An open sheet-metal tray on a demolition robot's hood carries the radio console. It needs closing at both ends so that the console can't slide out sideways.

From the tray's lower back corner, with y outward and z up, the tray's outer profile runs:

- floor from y = 0 to 115 at z = 0
- slope up to y = 250, z = 94.5
- rim up to z = 155
- back from z = 0 to 88 at y = 0

The sheet is 3 mm thick, and each closing piece is welded to its end.

The console weighs 2.2 kg and may hit the end at 5 g, about 110 N. Its joysticks stand at y = 105 and reach z = 139; they need side protection. Bare hands will brush the edges, so there should be no sharp corners on top. The same piece should fit both ends. Yearly need: 120.

A flat plate does the job, cut by laser from 3 mm S355 to match the tray it is welded to. Being flat, it has no hand and fits either end.

The lower outline follows the tray's floor, slope and rim, so the weld runs along the tray's edge. The top edge stays level at z = 155 from the rim to above y = 70. That keeps it 16 mm above the joysticks at y = 105. It then falls to about z = 135 at the hood, still well above the tray's back. The upper corners have radii of 3, 10 and 8 mm, for hands. These radii lie only in the plate's plane, and the laser leaves the edges themselves square and sharp enough to cut a bare hand. So every edge, the windows' too, is broken by 0.5 mm on both faces before the plate goes on the tray. That includes the edges to be welded: the tray meets only the plate's inner face, and their outer corners stay within a hand's reach.

Two windows with rounded corners are cut in the plate. About 18 mm of metal remains between them and along the slope, plenty for a 110 N knock. The solid band under the first window is 26 mm high and stops the console's base.

CAD program (build123d, mm):

```python
"""Holder end, drawn lying flat from the tray's lower back corner: x is the brief's y (outward), y is its z (up)."""

import math
from build123d import *

SHEET = 3
HOLDER_OUT = 250
HOLDER_Z = (765, 920)
HOLDER_FLOOR = 115
HOLDER_KNEE = 35


def tan(angle):
    return math.tan(math.radians(angle))


def contour(*marks):
    """The face inside a line drawn anticlockwise round marks (x, y, radius): no radius is a corner, a negative one a hollow."""
    marks = [(Vector(m[0], m[1]), m[2] if len(m) > 2 else 0) for m in marks]
    runs = []
    for (a, ra), (b, rb) in zip(marks, marks[1:] + marks[:1]):
        way = (b - a).normalized().rotate(Axis.Z, math.degrees(math.asin((ra - rb) / (b - a).length)))
        out = Vector(way.Y, -way.X)
        runs.append((a + out * ra, b + out * rb, way, rb))
    with BuildSketch() as sketch:
        with BuildLine():
            for (start, end, way, radius), following in zip(runs, runs[1:] + runs[:1]):
                Line(start, end)
                if radius:
                    TangentArc(end, following[0], tangent=way)
        make_face()
    return sketch.sketch


HOLDER_RISE = (HOLDER_OUT - HOLDER_FLOOR) * tan(HOLDER_KNEE)

high = HOLDER_Z[1] - HOLDER_Z[0]
with BuildPart() as end:
    with BuildSketch():
        add(contour((0, 0), (HOLDER_FLOOR, 0), (HOLDER_OUT, HOLDER_RISE), (HOLDER_OUT - 3, high - 3, 3), (70, high - 10, 10), (8, high - 28, 8)))
        add(contour((72, 38, 12), (108, 38, 12), (128, 60, 12), (128, high - 36, 12), (84, high - 60, 12)), mode=Mode.SUBTRACT)
        add(contour((168, 72, 10), (218, 106, 10), (218, high - 28, 10), (168, high - 28, 10)), mode=Mode.SUBTRACT)
    extrude(amount=SHEET)
    chamfer(end.edges().group_by(Axis.Z)[0] + end.edges().group_by(Axis.Z)[-1], 0.5)  # breaks the laser's sharp edges on both faces, for bare hands

result = end.part
```
